Needed: the ISO-K100 clamp flange of a welded vacuum adapter, 300 a year. It seals on an FKM O-ring and is clamped at any angle. Depths are from the O-ring face unless stated.

- Rim 130 mm across, 12 mm thick.
- A centring ring enters a recess 102.2 mm across and 4.5 mm deep; the O-ring seals on the face around it.
- Claws reach 2 mm into the back, between 115 and 125 mm diameter.
- Alternatively, a 3 mm wire ring, half sunk in the middle of the rim, retains a bolt collar.
- A tube, 101.6 mm outside with a 2 mm wall, comes from the back and ends at 6.5 mm. It is fused from the bore side without filler and pushes with 0.81 kN.
- High vacuum inside, -20 to 150 °C. Seal face Ra 0.8 µm or finer, circular lay.
- The lathe has no face-grooving tool.

Between the centring recess and the tube's end there is 6.5 - 4.5 = 2 mm of metal. I keep it as a lip that the tube seats on. It is as thick as the tube wall, so the two edges melt evenly, and its 97.6 mm bore is flush with the tube. The thrust bends it with at most 2.6 N/mm × 2.15 mm × 6 / 2² = about 8 MPa, little for 304 stainless.

The socket behind it is 101.9 mm across and 5.5 mm deep, which gives the tube 0.15 mm of play a side.

The flange is turned from hollow bar, with the seal face cut last so that its lay is circular and no later chucking marks it. The claw groove is a full ring, so clamps fit at any angle; it is milled, as the lathe can't groove a face. The rim groove has a 1.5 mm radius to take half the wire, and can be turned from the side.

CAD program (OpenSCAD, mm):

```openscad
// ISO flange. O-ring face on z = 0, looking up.

$fn = 360;

EDGE_BREAK = 0.2;
TUBE_OD = 101.6;
TUBE_WALL = 2;
TUBE_BORE = TUBE_OD - 2 * TUBE_WALL;
SOCKET_D = TUBE_OD + 0.3;  // weld socket in the back
ISO_OD = 130;
ISO_THICK = 12;
ISO_SETBACK = 6.5;  // face to tube end; leaves a weld lip as thick as the tube
ISO_CHAMFER = 0.4;
RING_RECESS_D = 102.2;  // takes the centring ring
RING_RECESS_DEPTH = 4.5;
CLAW_GROOVE_OD = 125;
CLAW_GROOVE_ID = 115;
CLAW_GROOVE_DEPTH = 2;
WIRE_GROOVE_R = 1.5;  // in the rim, for the retaining ring of a bolt collar

eps = 0.01;

// Half section of a ring with a chamfered rim
module ring_profile() {
    r = ISO_OD / 2;
    polygon([
        [0, 0],
        [r - ISO_CHAMFER, 0],
        [r, -ISO_CHAMFER],
        [r, -ISO_THICK + ISO_CHAMFER],
        [r - ISO_CHAMFER, -ISO_THICK],
        [0, -ISO_THICK]
    ]);
}

// Half section of a hole going down from y = 0, its mouth deburred
module hole_profile(d, depth) {
    r = d / 2;
    polygon([
        [-eps, eps],
        [r + EDGE_BREAK + eps, eps],
        [r, -EDGE_BREAK],
        [r, -depth],
        [-eps, -depth]
    ]);
}

// Section of the claw groove going down from y = 0, its mouth deburred
module claw_groove_profile() {
    ri = CLAW_GROOVE_ID / 2;
    ro = CLAW_GROOVE_OD / 2;
    polygon([
        [ri - EDGE_BREAK - eps, eps],
        [ro + EDGE_BREAK + eps, eps],
        [ro, -EDGE_BREAK],
        [ro, -CLAW_GROOVE_DEPTH],
        [ri, -CLAW_GROOVE_DEPTH],
        [ri, -EDGE_BREAK]
    ]);
}

module flange() {
    rotate_extrude()
        difference() {
            ring_profile();

            // Bore, its mouth deburred
            translate([0, -RING_RECESS_DEPTH])
                hole_profile(TUBE_BORE, ISO_THICK);

            // Recess for the centring ring
            hole_profile(RING_RECESS_D, RING_RECESS_DEPTH);

            // Tube socket and claw groove
            translate([0, -ISO_THICK])
                mirror([0, 1]) {
                    hole_profile(SOCKET_D, ISO_THICK - ISO_SETBACK);
                    claw_groove_profile();
                }

            // Half-round groove in the rim
            translate([ISO_OD / 2, -ISO_THICK / 2])
                circle(WIRE_GROOVE_R, $fn = 96);
        }
}

flange();
```
